Two spur gears run in oil on the flat outside of a robot's wrist. They need a lid that keeps the oil in and stands knocks from car bodies.

Measure from the larger gear's axis, on the wrist's flat face. That gear is Ø205; the smaller, Ø165, is 180 mm behind it. Both lie between 23 and 35 mm above the face, and their end screws reach 42.4 mm. Under the larger gear a flange Ø222 stands 6 mm proud.

The face is bounded by arcs of 136 mm radius round the first axis and 109 mm round the second, joined by tangents. It has eight M6 threads: four at 125 mm from the first axis, ±30° and ±85° from forward, and four at 98 mm from the second, at ±100° and ±153°.

Oil must be filled and drained with the lid on. The same lid serves the left and right side: 800 a year.

This is a shallow pan with a thick rim. I cast it in sand from A356 aluminium, rim up round a core; it is light, and a 9 mm roof takes knocks that would dent sheet.

The outline follows the wrist's face. The rim is 22 mm wide, enough for the M6 screws and a sealing band of liquid gasket. Inside, the room is 45 mm high, 2.6 mm above the end screws, and it clears the smaller gear by about 3.5 mm at the tightest place. The walls have 1.5° of draft and the top edge a 12 mm radius.

The screw heads sit in pockets that leave 19 mm of rim beneath them, so the heads don't stand out. Two M10x1 ports in the roof lie 70 mm to either side of the centre line, one to fill and one to drain. With the centre line level and the lid on edge, the lower port leaves a pool nearly 40 mm deep, so the wrist must be rolled until the lid faces down to drain it all. The outline is symmetrical, so one pattern fits both sides. Only the joint face, holes and seats are machined.

CAD program (build123d, mm):

```python
"""Wrist cover."""

import math
from collections import namedtuple
from build123d import *

def circle(pcd, count, start=None, centre=(0, 0)):
    """A bolt circle; it straddles the axes unless a start angle is given."""
    turns = [math.radians((180 / count if start is None else start) + 360 * k / count) for k in range(count)]
    return [(centre[0] + pcd / 2 * math.cos(t), centre[1] + pcd / 2 * math.sin(t)) for t in turns]


def polar(radius, angle, centre=(0, 0)):
    return circle(2 * radius, 1, angle, centre)[0]


def corners(u, v, centre=(0, 0)):
    return [(centre[0] + a * u, centre[1] + b * v) for a, b in ((1, 1), (-1, 1), (-1, -1), (1, -1))]


Cut = namedtuple("Cut", "kind way level at d depth cored fine lead_in", defaults=[0, 0, 1])
PITCH = {3: 0.5, 4: 0.7, 5: 0.8, 6: 1, 8: 1.25, 10: 1.5, 12: 1.75, 16: 2, 20: 2.5}
CLEAR = {3: 3.4, 4: 4.5, 5: 5.5, 6: 6.6, 8: 9, 10: 11, 12: 13.5, 16: 17.5, 20: 22}
SINK = {6: 11, 8: 15, 10: 18, 12: 20, 16: 26, 20: 36}
STOCK = 4
DRAFT = 1.5
POINT = 140
PORT_D = 10
PORT_PITCH = 1


def pitch_of(cut):
    return cut.fine or PITCH.get(cut.d, 0)


def port_cut(way, level, places, depth, kind="tap through"):
    return Cut(kind, way, level, places, PORT_D, depth, fine=PORT_PITCH)


APEX_X = -180
FORK_R = 136
FORK_ROOT_R = 109
APEX = (APEX_X, 0)
COVER_H = 54
COVER_ROOM = 45
COVER_RIM = 22
COVER_SCREWS = [polar(FORK_R - COVER_RIM / 2, a) for a in (-85, -30, 30, 85)] + [polar(FORK_ROOT_R - COVER_RIM / 2, a, APEX) for a in (100, 153, 207, 260)]
CHEEK_MID, CHEEK_SIZE = ((FORK_R + APEX_X - FORK_ROOT_R) / 2, 0), (FORK_R + FORK_ROOT_R - APEX_X + 12, 2 * FORK_R + 8)
COVER_PORTS = [(-98, s * 70) for s in (1, -1)]
COVER_CUTS = {
    "joint face": Cut("face", "-Z", 0, [CHEEK_MID], CHEEK_SIZE, STOCK + 1),
    "screw holes": Cut("drill", "-Z", 0, COVER_SCREWS, CLEAR[6], 27),
    "screw seats": Cut("spot", "+Z", 19, COVER_SCREWS, SINK[6], COVER_H - 18),
    "oil port seats": Cut("spot", "+Z", COVER_H - 2, COVER_PORTS, 20, 4),
    "oil ports": port_cut("+Z", COVER_H - 2, COVER_PORTS, 10),
}
WAYS = {"+X": ((0, 1, 0), (1, 0, 0)), "-X": ((0, 1, 0), (-1, 0, 0)), "+Y": ((1, 0, 0), (0, 1, 0)), "-Y": ((1, 0, 0), (0, -1, 0)), "+Z": ((1, 0, 0), (0, 0, 1)),
        "-Z": ((1, 0, 0), (0, 0, -1))}


def on(way, level=0, at=(0, 0)):
    """The plane that looks along way, at that level and place."""
    origin = list(at)
    origin.insert("XYZ".index(way[1]), level)
    return Plane(tuple(origin), *WAYS[way])


def chamfered(section):
    """A half section with its chamfers as points of their own."""
    out = []
    for before, here, after in zip(section[-1:] + section[:-1], section, section[1:] + section[:1]):
        for other in (before, after) if len(here) > 2 else ():
            run = math.dist(here[:2], other[:2])
            out.append(tuple(a + (b - a) * here[2] / run for a, b in zip(here[:2], other[:2])))
        out += [here] * (len(here) == 2)
    return out


def round_body(section, plane=Plane.XY):
    """A half section revolved about the plane's normal."""
    side = Plane(plane.origin, plane.x_dir, -plane.y_dir)
    return Solid.revolve(Face(Wire.make_polygon([side.from_local_coords(p) for p in chamfered(section)])), 360, Axis(plane.origin, plane.z_dir))


def outline(points, plane=Plane.XY):
    """A face through corners (x, y, radius)."""
    edges, ends = [], []
    for before, here, after in zip(points[-1:] + points[:-1], points, points[1:] + points[:1]):
        corner = Vector(*here[:2])
        a, b = (Vector(*before[:2]) - corner).normalized(), (Vector(*after[:2]) - corner).normalized()
        half, radius = math.acos(a.dot(b)) / 2, here[2] if len(here) > 2 else 0
        ends.append((corner + a * (radius / math.tan(half)), corner + b * (radius / math.tan(half))))
        if radius:
            edges.append(Edge.make_three_point_arc(ends[-1][0], corner + (a + b).normalized() * (radius / math.sin(half) - radius), ends[-1][1]))
    edges += [Edge.make_line(p[1], q[0]) for p, q in zip(ends, ends[1:] + ends[:1]) if (p[1] - q[0]).length > 1e-6]
    face = Face(Wire(edges))
    return plane * (face if face.normal_at().Z > 0 else -face)


def oblong(width, height, radius, at=(0, 0)):
    return [(*p, radius) for p in corners(width / 2, height / 2, at)]


def slab(points, plane, start, end):
    return Solid.extrude(outline(points, plane.offset(start)), plane.z_dir * (end - start))


def drafted(face, height, edge=0):
    """A face drawn up along its normal with draft; edge rounds its top."""
    pad = Solid.extrude_taper(face, face.normal_at() * height, DRAFT)
    return pad.fillet(edge, pad.faces().sort_by(Axis(face.center(), face.normal_at()))[-1].edges()) if edge else pad


def link(plane, less=0):
    """The outline of the wrist's face, round the larger gear's axis and round the smaller's; less draws it in."""
    near, far, apart = FORK_R - less, FORK_ROOT_R - less, -APEX_X
    angle = math.degrees(math.acos((near - far) / apart))
    a, b = polar(near, 180 - angle), polar(far, 180 - angle, (-apart, 0))
    wire = Wire([Edge.make_three_point_arc((a[0], -a[1]), (near, 0), a), Edge.make_line(a, b), Edge.make_three_point_arc(b, (-apart - far, 0), (b[0], -b[1])),
                 Edge.make_line((b[0], -b[1]), (a[0], -a[1]))])
    return plane * Face(wire)


def drill_depth(cut):
    """The depth of a hole's full diameter."""
    return cut.depth + {"tap": 2.5 * pitch_of(cut), "tap through": 2.5 * pitch_of(cut), "ream": 1}.get(cut.kind, 0)


def pocket_radius(cut):
    return 10.5 if min(cut.d) > 24 else min(cut.d) / 2


def removed(cut, at):
    """What one feature takes away."""
    plane, kind = on(cut.way, cut.level, at), cut.kind
    if isinstance(cut.d, tuple):
        return slab(oblong(*cut.d, 1 if kind == "face" else pocket_radius(cut)), plane, 0, cut.depth + 1 if kind == "face" else -cut.depth)
    r, deep = cut.d / 2, drill_depth(cut)
    core = (cut.d - pitch_of(cut)) / 2 if kind.startswith("tap") else r
    tip = [(core, -deep), (0, -deep - core / math.tan(math.radians(POINT / 2)))]
    shape = {"face": [(r, cut.depth + 1), (r, 0), (0, 0)], "spot": [(r, cut.depth), (r, 0), (0, 0)], "back spot": [(r, 0), (r, -deep), (0, -deep)],
             "sink": [(r, 0.5), (r, -deep), (0, -deep)], "pocket": [(r, 0), (r, -deep), (0, -deep)],
             "bore": [(r + cut.lead_in / 2, 0), (r, -cut.lead_in / 2), (r, -deep), (0, -deep)],
             "drill": [(r, 0.5), *tip], "ream": [(r, 0.5), *tip], "tap": [(r, 0.5), (r, -cut.depth), (core, -cut.depth), *tip],
             "tap through": [(r, 0.5), (r, -cut.depth - 2 * pitch_of(cut)), (core, -cut.depth - 2 * pitch_of(cut)), *tip]}[kind]
    return round_body([(0, shape[0][1]), *shape], plane)


def machine(cuts):
    """Takes a table of features from the part in hand: the faces, bores and pockets axis by axis, then the rest."""
    for way in ("Z", "Y", "X", None):
        tools = [removed(cut, at) for cut in cuts.values() if (cut.way[1] if cut.kind in ("face", "bore", "pocket") else None) == way for at in cut.at]
        if tools:
            add(tools, mode=Mode.SUBTRACT)


def solid(*bodies, less=(), cuts=None):
    """Bodies joined, others taken away, then a table of features machined."""
    with BuildPart() as part:
        add(list(bodies))
        if less:
            add(list(less), mode=Mode.SUBTRACT)
        if cuts:
            machine(cuts)
    return part.part


def cover_skin():
    return drafted(link(Plane.XY.offset(-STOCK)), COVER_H + STOCK, 12)


def cover_room():
    return drafted(link(Plane.XY.offset(-STOCK), COVER_RIM), COVER_ROOM + STOCK, 6)


result = solid(cover_skin(), less=[cover_room()], cuts=COVER_CUTS)
```
